- An ejector head under the wafer pushes each die off its tape with a needle. This part carries the needle and slides in the head.
- Heights are from the floor of the head's 8 mm reamed bore, which is stainless steel.
- The floor is 4 mm thick with a 5 mm hole. A 3.96 mm push rod starts level with its underside and rises 2.2 mm, the first 0.5 mm free.
- Needle: carbide, 0.7 mm thick, 17 mm long, tip at 61.5 mm when down. It passes a 1 mm hole in the cap.
- Return spring: 7 mm outside, 5.8 mm inside, standing from 40 to 60.5 mm. It presses down with 3.3 N, raised 4 N.
- Vacuum comes up through the floor's hole and must pass this part, even when it is down.
- No oil. Up to 2,000 strokes an hour.
- Five per machine, 600 a year.

It must slide dry in stainless steel, so I choose brass C360, which does not gall there and turns easily. The outside is ground.

The body is 7.96 mm thick and 40 mm long. Its play is 0.04 mm toward the flat and 0.02 mm away, so a needle set true strays 0.04 + 0.06 x 21.5/40 = 0.07 mm; the cap's hole allows 0.15 mm.

Below, a 4.8 mm tail reaches 3.5 mm into the 4 mm floor, which gives the push rod its 0.5 mm of free travel. Above, the body's end is the spring's seat, and a 5.4 mm nose centres the spring. The needle is glued into a 0.75 mm hole, 5.5 mm deep.

Vacuum passes along a flat milled over the whole length, 2 mm from the axis. The floor's hole has a radius of 2.5 mm, so part of it stays open when the shoulder is seated. A flat 2.5 mm out would let the shoulder close it.

The model, in OpenSCAD:

```openscad
// Needle holder.

$fn = 96;

eps = 0.01;

bottom = -3.5;
shoulder = 40;
top = 50;

spigot_r = 2.4;
body_r = 3.98;
neck_r = 2.7;

needle_d = 0.75;
needle_z = 44.5;
flat_x = 2;

// A profile of (radius, z), revolved about z.
module turned(points) {
    rotate_extrude()
        polygon(points);
}

difference() {
    turned([
        [0, bottom],
        [spigot_r - 0.3, bottom], [spigot_r, bottom + 0.3],
        [spigot_r, 0],
        [body_r - 0.6, 0], [body_r, 0.6],
        [body_r, shoulder - 0.3], [body_r - 0.3, shoulder],
        [neck_r, shoulder],
        [neck_r, top - 0.5], [neck_r - 0.5, top],
        [0, top]
    ]);

    translate([0, 0, needle_z])
        cylinder(d = needle_d, h = top - needle_z + eps);

    // vacuum passes along the flat
    translate([flat_x, -4, bottom - eps])
        cube([2, 8, top - bottom + 2 * eps]);
}
```
